- Closes the back of a hollow toy robot head and keeps a magnet shut in.
- Datum: neck axis at the neck's bearing face, x across, y up; z runs from this part's outer face toward the front.
- Head cup, in ABS, meets it at z = 2.5 with a wall 1.5 mm thick and ridges 0.4 high. Edge: arcs of 8.5 at (±21, 8.7), 10.5 at (±21.5, 23), 3 at (±11, 32); hollows of 20 at (±50, 10.5), 11 at (0, 42).
- Two tubes in the cup, 2.8 bore, at (±18, 19).
- Magnet housing in the cup: ends at z = 2.5, 12.4 wide, from the bottom wall up to y 7.9. Its slot is 10.4 x 5.5 and starts at y 1.4; a rib in it stops the disc at z = 15.9.
- The 10 mm disc in that slot must stay centred at z = 10.75, within 0.2 mm.
- 1 kg dropped on the head from 100 mm; hand washing.
- 100,000 wanted yearly.

This is a plate that has to locate itself, weld all round and hold the disc. I injection mould it in ABS, as the cup is, in a straight pull.

The plate is 1.5 mm thick, sunk 0.5 mm inside a rim at the back. A lip 2 mm high and 1.1 wide stands 0.15 mm clear of the cup's wall, and the gap takes the flash from the weld. Two cross-shaped pins reach 3 mm past the joint into the tubes and set the position.

At the magnet housing the lip would be in the way, so it is cut back there. A flat land rises to the joint height instead and gives the housing a face to weld to. From this land a rib 1.1 mm wide reaches into the slot, up to z = 5.6. The disc's near edge belongs at 5.75, so it has 0.15 mm of room on this side and cannot slide off the neck's axis.

The model, in build123d:

```python
"""Head lid."""

import math
from build123d import *

WALL = 1.5
RIB = 0.9  # at the tip
WELD_RIB = 1  # at the tip of a rib or sleeve that is welded
DRAFT = 1
RIB_DRAFT = 0.5
LEAST_CORNER = 0.9
ROOT_R = 0.4  # inside corners
LEAD_IN = 0.3
PLAY = 0.15  # a side, between the two mouldings of a block
TUBE_BORE = 2.8
PIN_LENGTH = 3
HEAD_MAGNET_D = 10  # its pull has to cross the neck's solid spigot
MAGNET_SEAT_D = 8.2
MAGNET_END_PLAY = 0.3
MAGNET_SKIN = 0.9  # only for a lid with a joining face
SEAM_SKIN = 1.2  # the cup's wall over the magnet, where the weld runs along it
SLEEVE_BORE = 8.9  # only for a lid with a joining face
PAD_D = 15  # thrust ring
PAD_H = 0.2  # above all else on that side of its block
SPIGOT_D = 11
SPIGOT_H = 0.8
THICK = 21.5
SEAM = 2.5
EDGE_R = 1
RIM_W = 1.5
PANEL_DEPTH = 0.5
PANEL_SLOPE = 25
LIP_H = 2
LIP_W = 1.1
LIP_DRAFT = 3
LID_INSIDE = PANEL_DEPTH + WALL
LIMB_MAGNET_Z = MAGNET_SKIN - SPIGOT_H - PAD_H
JAW = (21, 8.5 + PAD_H, 8.5)
CHEEK = (50, 10.5, -20)
TEMPLE = (21.5, 23, 10.5)
BROW = (11, 32, 3)
DIP = (0, 42, -11)
HEAD = [JAW, CHEEK, TEMPLE, BROW, DIP, *[(-x, y, r) for x, y, r in (BROW, TEMPLE, CHEEK, JAW)]]
HEAD_PINS = [(-18, 19), (18, 19)]
SLOT_W = 10.4  # at the seam
SLOT_H = 5.5  # at the seam
SLOT_Y = PAD_H + SEAM_SKIN


def lean(height, angle=DRAFT):
    """How far a drafted wall moves in over its height."""
    return height * math.tan(math.radians(angle))


def outline(circles, inset=0.0, z=0.0):
    """The face inside the arcs and tangents round the circles, drawn in by inset, at height z."""
    rounds = [(Vector(x, y), r) for x, y, r in circles]
    normals = [
        (b - a).normalized().rotate(Axis.Z, -math.degrees(math.acos((ra - rb) / (b - a).length)))
        for (a, ra), (b, rb) in zip(rounds, rounds[1:] + rounds[:1])
    ]
    arcs = []
    for (centre, r), before, after in zip(rounds, normals[-1:] + normals[:-1], normals):
        radius = max(r - inset, LEAST_CORNER) if r > 0 else r - inset
        centre -= (before + after) * ((radius - r + inset) / (1 + before.dot(after)))
        arcs.append((centre + before * radius, centre + after * radius, before.rotate(Axis.Z, 90)))
    with BuildSketch(Plane.XY.offset(z), mode=Mode.PRIVATE) as face:
        with BuildLine():
            for (start, end, way), following in zip(arcs, arcs[1:] + arcs[:1]):
                TangentArc(start, end, tangent=way)
                Line(end, following[0])
        make_face()
    return face.sketch


def edges_at(part, z):
    """The edges that lie level at height z."""
    return part.edges().filter_by_position(Axis.Z, z - 0.01, z + 0.01).filter_by(lambda edge: edge.bounding_box().size.Z < 0.01)


def turned(*points):
    """A solid of revolution about z, from the (radius, z) corners of its side."""
    with BuildPart(mode=Mode.PRIVATE) as solid:
        with BuildSketch(Plane.XZ):
            Polygon((0, points[0][1]), *points, (0, points[-1][1]), align=None)
        revolve(axis=Axis.Z)
    return solid.part


def pin(length, proud=PIN_LENGTH, play=PLAY):
    """A cross-shaped pin from its root at z = 0 up to its tip, which stands proud of the seam."""
    tip, web = TUBE_BORE / 2 - play - lean(proud, RIB_DRAFT), RIB + 2 * lean(length, RIB_DRAFT)
    with BuildPart(mode=Mode.PRIVATE) as part:
        with BuildSketch():
            Rectangle(2 * TUBE_BORE, web)
            Rectangle(web, 2 * TUBE_BORE)
        extrude(amount=length, taper=RIB_DRAFT)
        add(turned((tip + lean(length, RIB_DRAFT), 0), (tip, length - 2 * LEAD_IN), (tip - LEAD_IN, length)), mode=Mode.INTERSECT)
    return part.part


def spigot(pad_h):
    """The male joining face: the pad's thrust ring at z = 0, the spigot below it, the pad's root at pad_h."""
    return turned(
        (SPIGOT_D / 2 - LEAD_IN, -SPIGOT_H),
        (SPIGOT_D / 2, LEAD_IN - SPIGOT_H),
        (SPIGOT_D / 2, 0),
        (PAD_D / 2, 0),
        (PAD_D / 2 + lean(pad_h), pad_h),
    )


def lid(circles, pins, joint=True):
    """A flat lid with a sunk panel, a weld land, a lip and two pins. Only with joint, which this part goes without, has it a joining face and a magnet seat."""
    with BuildPart() as part:
        extrude(outline(circles, 0, SEAM), -SEAM, taper=DRAFT)
        fillet(part.edges().group_by(Axis.Z)[0], EDGE_R)
        extrude(outline(circles, RIM_W), PANEL_DEPTH, taper=PANEL_SLOPE, mode=Mode.SUBTRACT)
        fillet(edges_at(part, PANEL_DEPTH), ROOT_R)
        # Inside; the gap beside the lip takes the weld's flash
        extrude(outline(circles, WALL + PLAY, SEAM), LIP_H, taper=LIP_DRAFT)
        extrude(outline(circles, WALL + PLAY + LIP_W, SEAM + LIP_H), LID_INSIDE - SEAM - LIP_H, taper=DRAFT, mode=Mode.SUBTRACT)
        floor = part.faces().filter_by(Plane.XY).filter_by_position(Axis.Z, LID_INSIDE - 0.01, LID_INSIDE + 0.01).sort_by(SortBy.AREA)[-1]
        fillet(floor.edges(), ROOT_R)
        short_pin = pin(SEAM - LID_INSIDE + PIN_LENGTH)
        with Locations(*[(x, y, LID_INSIDE) for x, y in pins]):
            add(short_pin)
        if joint:
            # Not on this part: pad and spigot, a collar to weld to, and a magnet's seat
            add(Pos(0, 0, -PAD_H) * spigot(PANEL_DEPTH + PAD_H))
            bore, collar = MAGNET_SEAT_D / 2, SLEEVE_BORE / 2 + WELD_RIB + PLAY
            add(turned((collar + SEAM - LID_INSIDE, LID_INSIDE), (collar, SEAM)))
            add(turned((bore, LIMB_MAGNET_Z), (bore, SEAM - LEAD_IN), (bore + LEAD_IN, SEAM)), mode=Mode.SUBTRACT)
    return part.part


def head_slot(margin, low, z=0.0):
    """The outline of the head magnet's slot, grown by margin at its sides and top, from y = low, at height z."""
    with BuildSketch(Plane.XY.offset(z), mode=Mode.PRIVATE) as slot:
        with Locations((0, low)):
            Rectangle(SLOT_W + 2 * margin, SLOT_Y + SLOT_H + margin - low, align=(Align.CENTER, Align.MIN))
    return slot.sketch


# The back of the head, with a rim like the face's
plate = lid(HEAD, HEAD_PINS, joint=False)
tip = (THICK - HEAD_MAGNET_D - MAGNET_END_PLAY) / 2
with BuildPart() as part:
    add(plate)
    # The lip gives way to a land, which the magnet's housing is welded to
    extrude(head_slot(WELD_RIB + 2 * PLAY + lean(LIP_H, LIP_DRAFT), SLOT_Y, SEAM + LIP_H), -LIP_H, taper=LIP_DRAFT, mode=Mode.SUBTRACT)
    extrude(head_slot(WELD_RIB + PLAY, SLOT_Y, LID_INSIDE), SEAM - LID_INSIDE, taper=LIP_DRAFT)
    # The rib that shuts the magnet's slot
    with BuildSketch(Plane.XY.offset(SEAM)):
        with Locations((0, SLOT_Y + SLOT_H / 2)):
            Rectangle(LIP_W, SLOT_H - WALL)
    extrude(amount=tip - SEAM, taper=DRAFT)

result = part.part
```
